This is the middle housing of a small servo, 40 x 20 mm in plan, clamped between a cover at z = 6.8 and a lid at z = 23.5 by four 2 mm screws at x = ±17.6, y = ±7.6 (z from the servo's underside, x from its middle). From below it takes a motor 15 mm across and 15 long at x = -9.9, whose 3.5 mm pinion reaches z = 22.8, and an 11 mm square position sensor at x = 10.2 with a 3 mm shaft, both front faces up at z = 19.9, and a circuit board at z = 4.2. The motor's face has a 4 mm nose, 0.7 high, and two 1.5 mm holes, 5 mm either side of its axis along x. The sensor has a 4.5 mm pilot, 1.2 high, and is held by a 2 x 5 screw whose 6 mm flange laps its back. The lead's strain relief sits in a notch 5.6 wide in the cover's end wall at x = 20, right under the seam. Above run gears on 1.5 mm pins at x = -0.9 (foot 18.8; first wheel 15.6 across, underside 21.2) and x = -10.35 (foot 24.1; its gear, 6.6 inside, stands at 26.8), and a bearing of 6 mm bore at x = 10.2 from z = 23.7, loaded 120 N sideways; 200,000 a year, in dust.

Everything hangs on one deck, 1 mm thick, between z = 19.9 and 20.9. At 200,000 a year it is moulded with its walls, in glass-filled nylon for stiff pin and bearing seats. Ribs under the deck grip the motor 0.1 mm tight on its diameter and hold the sensor on both sides of its shaft; ledges reach down to the board.

The second pin stands almost over the motor pinion, so a 6 mm hood covers the pinion and carries a tower for the pin. The hood is cut flat at x = -8.85, which lets the first wheel drop past and reach the pinion. The bearing's post is hollow for the sensor shaft. Its journal is 5.99 mm, so the inner ring slides on, and ribs on the deck brace its foot. Pin seats are 1.49 mm, a light press. Stepped joints 0.6 mm high at both seams locate the neighbours and slow dust.

CAD program (build123d, mm):

```python
"""Middle case."""

from collections import namedtuple
from build123d import *

LENGTH = 40
WIDTH = 20
CORNER = 1.3
DRAFT = 0.5
WALL = 1.2
LEAD_IN = 0.3
LOWER_SEAM, UPPER_SEAM = 6.8, 23.5
LIP_HEIGHT, LIP_SETBACK, LIP_PLAY, LIP_THICK = 0.6, 0.65, 0.1, 0.65  # stepped lip at both seams, lower than it is thick so that it fills
LIP_INSIDE = LIP_SETBACK + LIP_PLAY + LIP_THICK
RIB, INSIDE_BLEND = 0.9, 0.4
SCREW_X, SCREW_Y = 17.6, 7.6
SCREW_HOLE = 2.4
SCREW_PILOT = 1.7
COLUMN_D = 4
SCREWS = [(x, y) for x in (-SCREW_X, SCREW_X) for y in (-SCREW_Y, SCREW_Y)]
Teeth = namedtuple("Teeth", "module count shift addendum flank thinning")
BACKLASH = 0.04
STAGE_1 = (Teeth(0.3, 9, 0.5, 0.85, 0.82, 0), Teeth(0.3, 51, -0.5, 1.05, 0.6, BACKLASH))  # motor to gear 1
STAGE_3 = (Teeth(0.45, 10, 0.3, 0.9, 0.65, BACKLASH), Teeth(0.45, 32, -0.3, 0.9, 0.55, 0))  # gear 2 to gear 3
STAGE_4 = (Teeth(0.6, 10, 0.3, 0.9, 0.72, BACKLASH), Teeth(0.6, 27, -0.3, 0.95, 0.5, 0))  # gear 3 to output
centres = lambda stage: round(sum(teeth.module * (teeth.count / 2 + teeth.shift) for teeth in stage), 2)
OUTPUT_X = 10.2
MIDDLE_X = OUTPUT_X - centres(STAGE_4)
FAR_X = MIDDLE_X - centres(STAGE_3)
MOTOR_X = MIDDLE_X - centres(STAGE_1)
END_PLAY, WHEEL_GAP = 0.2, 0.4
PIN_D = 1.5
PIN_BOSS_D = 3.6
LOWER_PIN_SEAT = PIN_D - 0.01
MIDDLE_PIN_Z = 18.8
FAR_PIN_Z = 24.1
FLOOR_Z, FLOOR_THICK, THRUST_COLLAR = 20.9, 1, 0.3
UNDER_FLOOR_Z = FLOOR_Z - FLOOR_THICK
GEAR_1_FACE = 1.2
GEAR_2_FACE = 1.5
GEAR_1_Z = FLOOR_Z + THRUST_COLLAR
GEAR_2_Z = GEAR_1_Z + GEAR_1_FACE + WHEEL_GAP
GEAR_3_Z = GEAR_2_Z + GEAR_2_FACE + WHEEL_GAP
HOOD_D, HOOD_BORE, HOOD_CEILING_Z, HOOD_Z, TOWER_Z = 6, 4.2, 23.1, 24.1, 26.8
HOOD_MOUTH_X = FAR_X + 1.5  # gear 1 drops past this flat
BEARING_BORE = 6
BEARING_WIDTH = 2.5
JOURNAL_D = BEARING_BORE - 0.01  # the bearing's inner ring slides on, so no press goes through the balls
INNER_SHOULDER_D = 6.8
SKIRT_HEIGHT = 1
OUTPUT_Z = GEAR_3_Z - SKIRT_HEIGHT
LOWER_BEARING_Z = OUTPUT_Z
POST_TOP = LOWER_BEARING_Z + BEARING_WIDTH - END_PLAY
MOTOR_D = 15
MOTOR_LENGTH = 15
MOTOR_COLLAR = 0.7
MOTOR_PEG_R = 5
MOTOR_PEG_D = 1.3
MOTOR_PEG_HEIGHT = 0.9
MOTOR_RIB_Z, MOTOR_CRUSH = 12, 0.05
POT_SIDE, POT_HEIGHT, POT_PILOT_D, POT_PILOT_HEIGHT, POT_PLAY = 11, 4.5, 4.5, 1.2, 0.1
POT_SHAFT_HOLE = 3.4
POT_RIB_PITCH, POT_CRUSH = 6, 0.02
POT_BACK_Z = UNDER_FLOOR_Z - POT_HEIGHT
POT_BOSS_D = 4.4
POT_BOSS_Z = POT_BACK_Z + 0.05  # short, so that the screw's flange lands on the potentiometer first
POT_SCREW_X = OUTPUT_X - POT_SIDE / 2 - POT_BOSS_D / 2 + 0.1
BOARD_WIDTH = 16.8
BOARD_BACK_Z = UNDER_FLOOR_Z - MOTOR_LENGTH - MOTOR_COLLAR
PARTITION_X = MOTOR_X + MOTOR_D / 2 + WALL / 2 - 0.1
LEDGE_XS = (PARTITION_X, OUTPUT_X - POT_RIB_PITCH / 2)
UPPER_LEDGE_Y = 6
LEAD_Z = 5.15
NOTCH = (5.6, 2 * (LOWER_SEAM - LEAD_Z))
ON_BASE = (Align.CENTER, Align.CENTER, Align.MIN)


def above(z):
    """A sketch plane at that height, facing up."""
    return Plane.XY.offset(z)


def below(z):
    """A sketch plane at that height, facing down."""
    return Plane(origin=(0, 0, z), x_dir=(1, 0, 0), z_dir=(0, 0, -1))


def drafted(sketch, root_z, tip_z, angle=DRAFT):
    """The sketch extruded from one height to another, narrowing by the draft."""
    root = above(root_z) if tip_z > root_z else below(root_z)
    prisms = []
    for face in sketch.faces():
        with BuildPart() as prism:
            extrude(above(root_z) * face, amount=abs(tip_z - root_z), dir=root.z_dir)
            draft([f for f in prism.faces() if abs(f.normal_at().Z) < 0.5], root, angle)
        prisms.append(prism.solid())
    return prisms


def case_outline(inset=0):
    with BuildSketch() as outline:
        RectangleRounded(LENGTH - 2 * inset, WIDTH - 2 * inset, max(CORNER - inset, 0.5))
    return outline.sketch


def case_room(inset):
    """The room inside the walls, between the four screw columns."""
    with BuildSketch() as room:
        Rectangle(LENGTH - 2 * inset, WIDTH - 2 * inset)
        for x, y in SCREWS:
            with Locations((x + x / abs(x) * COLUMN_D / 2, y + y / abs(y) * COLUMN_D / 2)):
                RectangleRounded(2 * COLUMN_D, 2 * COLUMN_D, COLUMN_D / 2, mode=Mode.SUBTRACT)
    return room.sketch


def screw_holes():
    with BuildSketch() as holes, Locations(*SCREWS):
        Circle(SCREW_HOLE / 2)
    return holes.sketch


def pin_hole(d, depth):
    """What is taken out for a gear pin, from the mouth of its lead-in at z = 0."""
    with BuildPart() as hole:
        Cylinder(d / 2, depth, align=ON_BASE)
        Cone((d + LEAD_IN) / 2, d / 2, LEAD_IN, align=ON_BASE)
    return hole.part


rebate_z = LOWER_SEAM + LIP_HEIGHT
lip_top = UPPER_SEAM + LIP_HEIGHT
in_wall = WIDTH / 2 - WALL / 2  # ribs end inside the side walls
with BuildPart() as case:
    # Shell, and the rebate for the cover's lip, which leaves a tongue over the strain relief
    add(drafted(case_outline(), LOWER_SEAM, UPPER_SEAM))
    add(drafted(case_room(WALL), LOWER_SEAM, UNDER_FLOOR_Z), mode=Mode.SUBTRACT)
    fillet(case.edges().filter_by_position(Axis.Z, UNDER_FLOOR_Z - 0.01, UNDER_FLOOR_Z + 0.01), INSIDE_BLEND)
    with BuildSketch(above(LOWER_SEAM)):
        add(case_outline(LIP_SETBACK))
        with Locations((LENGTH / 2, 0)):
            Rectangle(4 * WALL, NOTCH[0] - 4 * LIP_PLAY, mode=Mode.SUBTRACT)
    extrude(amount=LIP_HEIGHT, mode=Mode.SUBTRACT)

    # Lip, sunken deck, and the ribs that brace the bearing's post
    extrude(above(UPPER_SEAM) * case_outline(LIP_SETBACK + LIP_PLAY), amount=LIP_HEIGHT)
    chamfer(case.edges().group_by(Axis.Z)[-1], LEAD_IN / 2)
    add(drafted(case_room(LIP_INSIDE), lip_top, FLOOR_Z), mode=Mode.SUBTRACT)
    fillet(case.edges().filter_by_position(Axis.Z, FLOOR_Z - 0.01, FLOOR_Z + 0.01), THRUST_COLLAR)
    with BuildSketch(above(FLOOR_Z)), Locations((OUTPUT_X, 0)):
        Rectangle(RIB, 2 * in_wall)
        Rectangle(LENGTH / 2 - WALL / 2 - OUTPUT_X, RIB, align=(Align.MIN, Align.CENTER))
    extrude(amount=UPPER_SEAM - THRUST_COLLAR - FLOOR_Z)

    # Hollow post of the lower bearing, its foot flattened beside gear 1
    with BuildSketch(above(FLOOR_Z)), Locations((OUTPUT_X, 0)):
        Circle(INNER_SHOULDER_D / 2)
        with Locations((-BEARING_BORE / 2 - 0.05, 0)):
            Rectangle(INNER_SHOULDER_D, INNER_SHOULDER_D, align=(Align.MAX, Align.CENTER), mode=Mode.SUBTRACT)
    extrude(amount=LOWER_BEARING_Z - FLOOR_Z)
    with Locations((OUTPUT_X, 0, LOWER_BEARING_Z)):
        Cylinder(JOURNAL_D / 2, POST_TOP - LOWER_BEARING_Z, align=ON_BASE)
        chamfer(case.edges().group_by(Axis.Z)[-1], LEAD_IN)
    with BuildSketch(above(POST_TOP)), Locations((OUTPUT_X, 0)):
        Circle(POT_SHAFT_HOLE / 2)
    extrude(amount=UNDER_FLOOR_Z - POST_TOP, taper=-DRAFT, mode=Mode.SUBTRACT)
    with Locations((OUTPUT_X, 0, UNDER_FLOOR_Z)):
        Cylinder(POT_PILOT_D / 2 + POT_PLAY, POT_PILOT_HEIGHT + END_PLAY, align=ON_BASE, mode=Mode.SUBTRACT)

    # Hood over the motor pinion and the far pin's tower on it, both flat toward gear 1
    for d, foot, top in ((HOOD_D, FLOOR_Z, HOOD_Z), (PIN_BOSS_D, HOOD_Z, TOWER_Z)):
        with BuildSketch(above(foot)):
            with Locations((FAR_X, 0)):
                Circle(d / 2)
            with Locations((HOOD_MOUTH_X, 0)):
                Rectangle(d, d, align=(Align.MIN, Align.CENTER), mode=Mode.SUBTRACT)
        extrude(amount=top - foot)
    with Locations((MOTOR_X, 0, UNDER_FLOOR_Z)):
        Cylinder(HOOD_BORE / 2, HOOD_CEILING_Z - UNDER_FLOOR_Z, align=ON_BASE, mode=Mode.SUBTRACT)

    # Under the deck: partition, motor ribs, potentiometer ribs and screw boss
    with BuildSketch(mode=Mode.PRIVATE) as motor_ribs:
        with Locations((PARTITION_X, 0)):
            Rectangle(WALL, 2 * in_wall)
        with Locations((MOTOR_X, 0)):
            Rectangle(WALL, 2 * in_wall)
            Rectangle(LENGTH / 2 - WALL / 2 + MOTOR_X, WALL, align=(Align.MAX, Align.CENTER))
            Circle(MOTOR_D / 2 - 0.2, mode=Mode.SUBTRACT)
    add(drafted(motor_ribs.sketch, UNDER_FLOOR_Z, MOTOR_RIB_Z))
    with BuildSketch(mode=Mode.PRIVATE) as pot_ribs:
        with Locations((OUTPUT_X, 0)), GridLocations(POT_RIB_PITCH, 0, 2, 1):
            Rectangle(RIB, 2 * in_wall)
        with Locations((POT_SCREW_X, 0)):
            Circle(POT_BOSS_D / 2)
        with Locations((MIDDLE_X, 0)):
            Circle(PIN_BOSS_D / 2)
            Rectangle(POT_SCREW_X - MIDDLE_X, 2 * WALL, align=(Align.MIN, Align.CENTER))
        with Locations((PARTITION_X, 0)):
            Rectangle(WALL, WIDTH, align=(Align.MAX, Align.CENTER), mode=Mode.SUBTRACT)
        with Locations((OUTPUT_X, 0)):
            Rectangle(POT_SIDE + 2 * POT_PLAY, POT_SIDE - 2 * POT_PLAY, mode=Mode.SUBTRACT)
    add(drafted(pot_ribs.sketch, UNDER_FLOOR_Z, POT_BOSS_Z))
    with Locations((POT_SCREW_X, 0, POT_BOSS_Z)):
        Cylinder(SCREW_PILOT / 2, FLOOR_Z - POT_BOSS_Z, align=ON_BASE, mode=Mode.SUBTRACT)
        Cone((SCREW_PILOT + LEAD_IN) / 2, SCREW_PILOT / 2, LEAD_IN, align=ON_BASE, mode=Mode.SUBTRACT)

    # Ledges that reach down to the board
    for span, thick, inner_y, root, tip in ((2 * in_wall, WALL + 0.1, UPPER_LEDGE_Y - 0.2, UNDER_FLOOR_Z, rebate_z), (BOARD_WIDTH, RIB + 0.15, UPPER_LEDGE_Y, rebate_z, BOARD_BACK_Z)):
        with BuildSketch(mode=Mode.PRIVATE) as ledges:
            with Locations(*[(x, 0) for x in LEDGE_XS]):
                Rectangle(thick, span)
            Rectangle(LENGTH, 2 * inner_y, mode=Mode.SUBTRACT)
        add(drafted(ledges.sketch, root, tip))

    # The four ribs grip the potentiometer on both sides of its shaft, so that it can neither turn nor tip
    with BuildSketch(Plane.YZ.offset(OUTPUT_X)):
        with Locations((0, POT_BOSS_Z)):
            Rectangle(POT_SIDE - 2 * POT_CRUSH, UNDER_FLOOR_Z - POT_BOSS_Z, align=(Align.CENTER, Align.MIN))
            Trapezoid(POT_SIDE + 2 * LEAD_IN, 1, 70, align=(Align.CENTER, Align.MIN))
    extrude(amount=POT_RIB_PITCH / 2 + RIB, both=True, mode=Mode.SUBTRACT)

    # The ribs grip the motor's can, and a peg keeps it from turning
    with Locations((MOTOR_X, 0, MOTOR_RIB_Z)):
        Cylinder(MOTOR_D / 2 - MOTOR_CRUSH, UNDER_FLOOR_Z - MOTOR_RIB_Z, align=ON_BASE, mode=Mode.SUBTRACT)
        Cone(MOTOR_D / 2 + LEAD_IN, MOTOR_D / 2 - MOTOR_CRUSH, 1, align=ON_BASE, mode=Mode.SUBTRACT)
    with Locations(below(UNDER_FLOOR_Z)), Locations((MOTOR_X - MOTOR_PEG_R, 0)):
        Cone(MOTOR_PEG_D / 2, MOTOR_PEG_D / 2 - 0.1, MOTOR_PEG_HEIGHT, align=ON_BASE)

    # Thrust collar of gear 1, the two pin seats and the screw holes
    with Locations((MIDDLE_X, 0, FLOOR_Z)):
        Cylinder(PIN_BOSS_D / 2, THRUST_COLLAR, align=ON_BASE)
    for x, seat_z, mouth in ((MIDDLE_X, MIDDLE_PIN_Z, GEAR_1_Z), (FAR_X, FAR_PIN_Z, TOWER_Z)):
        with Locations(below(mouth)), Locations((x, 0)):
            add(pin_hole(LOWER_PIN_SEAT, mouth - seat_z), mode=Mode.SUBTRACT)
    for mouth in (rebate_z, lip_top):
        add(drafted(screw_holes(), mouth, (rebate_z + lip_top) / 2), mode=Mode.SUBTRACT)

result = case.part
```
